- Steadies the free end of an upright 0.9 kg motor inside a plastic housing. The motor is screwed down only at its lower end, 101 mm below.
- Motor: ends in a round dome, 22 mm across and 8.5 mm high. The dome's top is the datum. It is open in the middle, and an 8 mm shaft turns 1 mm below its rim.
- Housing: two upright ribs in front of the motor, 7 mm either side of its axis, cut to a 13.7 mm radius about that axis. They start 4.5 mm below the datum. The ceiling, domed to R187, is 4 mm above it in the middle.
- Goes on by hand before the motor slides in from behind.
- Knocks, motor vibration, a warm motor; 20,000 a year.

A rigid support would fight the lower mounting and pass the motor's hum to the housing. This is a rubber cap instead, compression moulded in EPDM, which stands the motor's warmth.

The bore is 21.8 mm on the 22 mm dome, so the cap stays put while the motor is slid in. It is 7.5 mm deep and ends 1 mm above the motor's shoulder, so the cap seats on the dome's rim. Its flat inner face then stays 1 mm clear of the turning shaft.

Outside it is 28 mm across, and the ribs' 13.7 mm radius squeezes it by 0.3 mm. That takes up the play toward the front and to both sides.

The top is 3.6 mm thick and its edge just touches the domed ceiling, so the cap can't work its way off. Its upper edge has a 0.8 mm chamfer and the bore's mouth one of 0.6, which help it under the ceiling and onto the dome.

The model, in CadQuery:

```python
"""Motor pad, open end down. Z = 0 is its lower edge, 7.5 mm below the top of the motor's dome.

MOTOR_FACE, PAD_BOTTOM and PAD_TOP are heights in the whole product, where the dome's top is at 133.
"""

import cadquery as cq

MOTOR_FACE = 32
MOTOR_LENGTH = 101
MOTOR_DOME = 22
PAD_R = 14
PAD_BOTTOM = 125.5
PAD_TOP = 136.6

height, depth, bore = PAD_TOP - PAD_BOTTOM, MOTOR_FACE + MOTOR_LENGTH - PAD_BOTTOM, MOTOR_DOME / 2 - 0.1

# A profile of (radius, height) points, to revolve about Z.
result = (
    cq.Workplane("XZ")
    .polyline([(bore + 0.6, 0), (PAD_R, 0), (PAD_R, height - 0.8), (PAD_R - 0.8, height), (0, height), (0, depth),
               (bore, depth), (bore, 0.6)])
    .close()
    .revolve(360, (0, 0), (0, 1))
)
```
